The large gear of a quadcopter rotor drive turns the propeller shaft and also takes its lift. Measure everything downward from the lower face of the shaft's lower bush, on the rotor axis.

The shaft's knurled end is 1.8 mm in diameter and ends at 4.55 mm when the shaft is in the middle of its end play. In that position the gear must leave 0.15 mm under the bush, which is 4 mm outside.

The pinion is PA6: 9 teeth, module 0.4, 20°, shifted by +0.4. Its axis is 11.56 mm away and its full teeth run from 3.05 to 6.2 mm. The ratio is 5.33. The motor above reaches down to 2.65 mm, and the pod's floor is at 6.25 mm. Posts and ledges limit the radius to 10.5 mm.

Torque peaks at 9.4 mN m, lift is 0.7 N and speed 7,200 rpm. The gear is pushed on from below, into mesh. Make 400,000 a year.

Forty-eight teeth follow from the ratio. They give a tip diameter of 20 mm, inside the posts. At the pitch radius of 9.6 mm the peak torque is a tooth force of about 1 N, so moulded acetal serves, and it runs well against PA6 and bronze.

The teeth are 2.4 mm wide and thinned by 0.08 mm for backlash. Their upper tips are chamfered by 0.5 mm, because the gear moves upward into mesh. Inside the rim a 1 mm web with six holes keeps the rotating mass down.

A 4 mm hub rises from the web and runs against the bush under lift. Its bore is 1.72 mm, for a firm press on the 1.8 mm knurl, and 4.4 mm deep. The bore is blind: the shaft's end meets the web, which stops the press and leaves the 0.15 mm under the bush without a gauge. Teeth, hub and bore lie in one half of the mould, so they stay concentric.

The part in CadQuery (millimetres):

```python
"""Main gear, on the rotor axis. z points up, and the lower face of the shaft's lower bush is at z = 17.85."""

import math
import cadquery as cq

THIN = 1.0  # the web
DRAFT = 0.7  # degrees, on ribs, bosses and pins
SLOPE = math.tan(math.radians(DRAFT))
MODULE = 0.4
GEAR_TEETH = 48
BACKLASH = 0.08
TOOTH_LEAD = 0.5
GEAR_Z, GEAR_H, GEAR_HUB_D, GEAR_HUB_TOP, GEAR_BORE = 12.3, 2.4, 4, 17.7, 1.72
SHAFT_END = GEAR_Z + THIN


def pin(d, root, tip, slope=SLOPE):
    """A drafted boss or core pin, d across at its tip."""
    length = abs(tip - root)
    return cq.Solid.makeCone(d / 2 + slope * length, d / 2, length, cq.Vector(0, 0, root), cq.Vector(0, 0, tip - root))


def polar(r, degrees):
    return r * math.cos(math.radians(degrees)), r * math.sin(math.radians(degrees))


def involute_teeth(teeth, backlash):
    """The outline of a spur gear, 20 degrees, with a tooth on +x."""
    pitch, angle = MODULE * teeth / 2, math.radians(20)
    base, tip, root = pitch * math.cos(angle), pitch + MODULE, pitch - MODULE * 1.25
    step = 360 / teeth

    def involute(a):
        return math.tan(a) - a

    def half(r):
        return math.degrees((MODULE * math.pi / 2 - backlash) / (2 * pitch) + involute(angle) - involute(math.acos(base / r)))

    flank = (root, (root + tip) / 2, tip)
    outline = cq.Workplane("XY", origin=(0, 0, GEAR_Z)).moveTo(*polar(root, half(root) - step))
    for k in range(teeth):
        rising, falling = ([polar(r, k * step + side * half(r)) for r in flank] for side in (-1, 1))
        outline = (
            outline.lineTo(*rising[0])
            .threePointArc(rising[1], rising[2])
            .lineTo(*falling[2])
            .threePointArc(falling[1], falling[0])
        )
    return outline.close()


def make_main_gear():
    """Its bore is blind: the shaft's end stops the press, and so sets the rotor's end float."""
    web, tip = GEAR_Z + THIN, MODULE * (GEAR_TEETH + 2)
    return (
        involute_teeth(GEAR_TEETH, BACKLASH)
        .extrude(GEAR_H)
        .rotate((0, 0, 0), (0, 0, 1), 180 / GEAR_TEETH)
        .intersect(cq.Workplane(obj=pin(tip - 2 * TOOTH_LEAD, GEAR_Z, GEAR_Z + GEAR_H, slope=1)))
        .cut(cq.Workplane(obj=pin(MODULE * GEAR_TEETH - 3.2, GEAR_Z + GEAR_H, web)))
        .union(cq.Workplane(obj=pin(GEAR_HUB_D, web, GEAR_HUB_TOP)))
        .copyWorkplane(cq.Workplane("XY", origin=(0, 0, web)))
        .polarArray(5.2, 0, 360, 6)
        .hole(2 * 1.7, THIN)
        .faces(">Z")
        .workplane()
        .hole(GEAR_BORE, GEAR_HUB_TOP - SHAFT_END)
        .cut(cq.Workplane(obj=pin(GEAR_BORE, GEAR_HUB_TOP, GEAR_HUB_TOP - 0.3, slope=0.5)))
    )


result = make_main_gear()
```
